Design the dark window that hides the robot's three status lamps and its infrared receiver, yet lets both kinds of light through.

It lies flush in the flat floor of a recess in the white cover. The cover's seat will follow your outline, but the floor falls toward its outer end, 8 degrees out of square to the direction in which the cover leaves its mould, and the seat must still release.

Measure along the floor from the recess's inner end, on its centre line. The lamps shine through 3 mm holes at 14.6 mm on the centre line and at 29.4 mm, 10.8 mm to each side. The receiver looks through a 7 mm hole at 36.4 mm. The recess is 36 mm wide at its inner end and spreads to 79 mm at 52 mm. From there the cover's round end cuts its floor, down to 61 mm wide at 60 mm, where your room ends.

It sees sun, wet hands and cloths, and no load. We build 100,000 a year.

One pane covers all four holes. It runs from 4.3 to 44.3 mm along the floor, which leaves a land of about 4 mm beyond the receiver's hole and more round the lamps. That land takes the glue. The sides spread from 28 to 47.6 mm, in keeping with the flaring recess, and the outer end is a shallow arc.

Dark polycarbonate passes the lamps' light and infrared, and stands knocks and, with a UV stabiliser, sun. The pane is injection moulded, 1.2 mm thick and flat on both faces, with the polished half of the mould forming the visible one. The gate sits on the back, over the receiver's hole, where its mark touches nothing.

The edge leans in toward the back, by 12 degrees at the inner end and by 9 to 15 degrees elsewhere. With the floor tilted 8 degrees, the steepest side of the matching seat, at the inner end, still has 4 degrees of draft. The corners are rounded by 1.5 mm at the face.

CAD program (CadQuery, mm):

```python
"""Window. Dark, but it lets the lamps and infrared through."""

import math
import cadquery as cq

WINDOW, WINDOW_APEX, WINDOW_T = [(4.3, 14), (39.4, 23.8)], 44.3, 1.2  # corners along the recess floor


def tan(angle):
    return math.tan(math.radians(angle))


def window_outline(grow, z):
    """The tapered window at a height over its recess floor; its edge leans in, so that its seat leaves the mould."""
    (x0, y0), (x1, y1), g = *WINDOW, grow + z * tan(12)
    outline = (
        cq.Workplane("XY", origin=(0, 0, z))
        .moveTo(x1 + g, y1 + g)
        .lineTo(x0 - g, y0 + g)
        .lineTo(x0 - g, -y0 - g)
        .lineTo(x1 + g, -y1 - g)
        .threePointArc((WINDOW_APEX + g, 0), (x1 + g, y1 + g))
        .close()
        .val()
    )
    return outline.fillet2D(1.5 + g, outline.Vertices())


window = cq.Solid.makeLoft([window_outline(0, z) for z in (-WINDOW_T, 0)], True)

result = cq.Workplane(obj=window)
```
